The gearbox of a 6 mm motor needs a housing that fits a 6 mm cradle, 500,000 a year. Distances run forward from the motor's face. An adapter there has a 5.18 mm core ending at 2.05 mm under a 5.1 by 0.1 mm shim, four ramped lugs at 90 degrees, 1.3 mm wide and 5.44 mm across, with catch faces at 0.62 mm, and between them four blocks, 33.5 degrees wide, up to 1.7 mm. Two sets of three planets, 11 teeth, module 0.15, 1.94 mm over the tips, orbit at 1.4 mm radius round 7-tooth suns, from 2.2 to 5.25 mm. The output carrier's 4.1 mm disc has its front face at 5.95 mm, and its 2 mm shaft ends at 11.4 mm, takes 0.5 N sideways there and must stand at least 3 mm clear. A jam brings 10.5 mN m.

Eleven-tooth planets round a 7-tooth sun need a ring of 7 + 2 × 11 = 29 teeth. One toothed bore serves both sets, so a single core forms teeth, seat and bearing in line. PA6 is tough enough for the teeth and flexible enough for the latches.

Four tabs, 56 degrees wide, fill the spaces between the blocks, and their flanks pass the torque on. Each has a window that drops 0.12 mm behind a lug. The legs beside the windows are flat inside, so that they spring back. Slides form the windows.

The shaft's bore is 2.03 mm and 2.0 mm long, which limits tilt to 0.86 degree. The front wall is only 0.9 mm thick, so a boss stands out on both sides of it. Inside, the boss stops the carrier's disc; outside, it ends at 8.0 mm and leaves 3.4 mm of shaft. Draft narrows the body to 5.9 mm at the front, where two shallow notches cross the rim.

The part in FreeCAD (millimetres):

```python
"""Ring housing. Cup with the ring gear of both stages, the output bearing and four latch tabs.

z = 0 is the rim that the tabs stand on, 1.8 mm in front of the motor's face; z runs back toward the motor.
GEARS_Z, OUTPUT_Z and THRUST_Z count from the motor's face instead, so BAND_L is added where they are used.
"""

import FreeCAD as App
import Part
from FreeCAD import Vector
from math import acos, cos, pi, radians, sin, tan

BODY_D = 6.0
OUTPUT_FIT = 0.03
PLAY = 0.05
MODULE = 0.15
PRESSURE_ANGLE = 20
SHIFT = 0.375
RING_TEETH = 29
RING_TIP, RING_ROOT = 4.26, 4.8
PLANET_W = 1.1
PIN_L = PLANET_W + PLAY
DISC_T = 0.7
OUTPUT_DISC_T = 0.6
COLLAR_H = 0.05
STAGE_L = DISC_T + COLLAR_H + PIN_L + PLAY
SHIM_T = 0.1
GEARBOX_L = 7.7
BAND_L = 1.8
DRAFT = 0.5
HOUSING_EDGE = 0.1
HOUSING_L = GEARBOX_L - BAND_L
SPIGOT_L = 0.25
ADAPTER_L = BAND_L + SPIGOT_L
GEARS_Z = -ADAPTER_L - SHIM_T
FRONT_T, BOSS_D, BOSS_H = 0.9, 3.2, 0.3  # the output bearing stands out on both sides of the front wall
OUTPUT_Z = GEARS_Z - 2 * STAGE_L + DISC_T - OUTPUT_DISC_T
THRUST_Z = OUTPUT_Z - PLAY
LATCHES = 4
TAB_ARC = 56
TAB_BORE = 5.2
TAB_FLAT = 2.45  # the tabs' legs are flat inside, so that they spring back from the lugs
WINDOW_W = 1.85
WINDOW_L = 1.2
WINDOW_R = 0.2
RIM_NOTCH_W, RIM_NOTCH_R, RIM_NOTCH_DEPTH, RIM_NOTCH_ANGLE = 1.3, 2.0, 0.15, 135
OUTPUT_D = 2.0
ORIGIN, Z_AXIS = Vector(0, 0, 0), Vector(0, 0, 1)


def rod(d, z0, z1):
    """A cylinder from z0 to z1."""
    return Part.makeCylinder(d / 2, z1 - z0, Vector(0, 0, z0))


def polar(r, angle):
    return Vector(r * cos(angle), r * sin(angle), 0)


def arc_edge(r, start, end):
    """An arc around the origin, angles in radians."""
    return Part.Arc(polar(r, start), polar(r, (start + end) / 2), polar(r, end)).toShape()


def spline_edge(points):
    curve = Part.BSplineCurve()
    curve.interpolate(points)
    return curve.toShape()


def gear_outline(teeth, inner_d, outer_d, shift=0.0):
    """Involute spur teeth, the first on +x."""
    alpha = radians(PRESSURE_ANGLE)
    inner, outer, base = inner_d / 2, outer_d / 2, MODULE * teeth / 2 * cos(alpha)
    thickness = MODULE * (pi / 2 + 2 * shift * tan(alpha))
    at_base = thickness / (MODULE * teeth) + tan(alpha) - alpha
    pitch = 2 * pi / teeth
    radii = [inner + (outer - inner) * f for f in (0, 0.15, 0.4, 0.7, 1)]
    flank = [(r, at_base - tan(acos(base / r)) + acos(base / r)) for r in radii]
    foot, tip = flank[0][1], flank[-1][1]
    edges = []
    for middle in (k * pitch for k in range(teeth)):
        edges.append(spline_edge([polar(r, middle - half) for r, half in flank]))
        edges.append(arc_edge(outer, middle - tip, middle + tip))
        edges.append(spline_edge([polar(r, middle + half) for r, half in reversed(flank)]))
        edges.append(arc_edge(inner, middle + foot, middle + pitch - foot))
    return Part.Face(Part.Wire(edges))


def band_sector(arc, inner_d, length, outer_d=BODY_D):
    """A sector of a ring, centred on +x."""
    sector = Part.makeCylinder(outer_d / 2, length, ORIGIN, Z_AXIS, arc)
    return sector.cut(rod(inner_d, 0, length)).rotated(ORIGIN, Z_AXIS, -arc / 2)


ring, sector = gear_outline(RING_TEETH, RING_TIP, RING_ROOT, SHIFT), band_sector(TAB_ARC, TAB_BORE, BAND_L - PLAY)

tab = sector.common(Part.makeBox(BODY_D, BODY_D, BODY_D, Vector(TAB_FLAT, -BODY_D / 2, 0)))
window = Part.makeBox(BODY_D, WINDOW_W, WINDOW_L, Vector(0, -WINDOW_W / 2, 0))
window = window.makeFillet(WINDOW_R, [e for e in window.Edges if e.BoundBox.XLength > BODY_D / 2])
tab = tab.cut(window)

housing = Part.makeCone(BODY_D / 2 - HOUSING_L * tan(radians(DRAFT)), BODY_D / 2, HOUSING_L, Vector(0, 0, -HOUSING_L))
housing = housing.makeFillet(HOUSING_EDGE, [e for e in housing.Edges if e.BoundBox.ZMax < -HOUSING_L / 2])
housing = housing.cut(ring.extrude(Vector(0, 0, FRONT_T - HOUSING_L)))
housing = housing.cut(rod(TAB_BORE, GEARS_Z + BAND_L, 0))
housing = housing.fuse(rod(BOSS_D, -HOUSING_L - BOSS_H, THRUST_Z + BAND_L))
housing = housing.cut(rod(OUTPUT_D + OUTPUT_FIT, -HOUSING_L - BOSS_H, 0))
housing = housing.fuse([tab.rotated(ORIGIN, Z_AXIS, k * 360 / LATCHES) for k in range(LATCHES)]).removeSplitter()

# Notches in the front rim
notch = Part.makeBox(BODY_D, RIM_NOTCH_W, RIM_NOTCH_DEPTH, Vector(RIM_NOTCH_R, -RIM_NOTCH_W / 2, -HOUSING_L))
for angle in (RIM_NOTCH_ANGLE, RIM_NOTCH_ANGLE + 180):
    housing = housing.cut(notch.rotated(ORIGIN, Z_AXIS, angle))

result = housing
Part.show(result)
```
